- Carries the safety warning on the front of a plastic cover over live 600 V terminals.
- Seat: a flat, smooth area of glass-filled PBT, 50 mm wide and 22 mm high. A key slot lies below it, the cover's edge above and to one side, and a dip in the face to the other.
- It has to stay on and readable for the life of a switchboard, indoors, with the terminals behind it at up to 90 °C and an occasional wipe with a cloth.
- Keys and fingers brush past it at the slot, so nothing should stand up to catch them.
- It is put on by hand, without tools or drying time.
- Two go on each cover: 20,000 a year.

Printing straight on the cover would need a fixture and drying time, so this is a self-adhesive label. Polyester film stands the warmth and the wiping better than paper.

I make it 42.7 x 19 mm. On a 50 x 22 mm seat that leaves about 3.6 mm at each side and 1.5 mm above and below, enough for placing by hand without running over the slot or into the dip.

The film is 0.1 mm thick, so there is hardly an edge for a key to catch. The corners have 0.5 mm radii, because a sharp corner is the first place to lift. It is cut from printed roll stock with a steel-rule die, a cheap tool for a plain outline.

CAD program (FreeCAD, mm):

```python
"""Label."""

import FreeCAD as App
import Part
from FreeCAD import Vector

LABEL_W = 42.7
LABEL_H = 19
LABEL_T = 0.1
LABEL_R = 0.5

label = Part.makeBox(LABEL_W, LABEL_H, LABEL_T, Vector(-LABEL_W / 2, -LABEL_H / 2, 0))
corners = [e for e in label.Edges if abs(e.CenterOfMass.z - LABEL_T / 2) < 1e-6]
label = label.makeFillet(LABEL_R, corners)

result = label
Part.show(result)
```
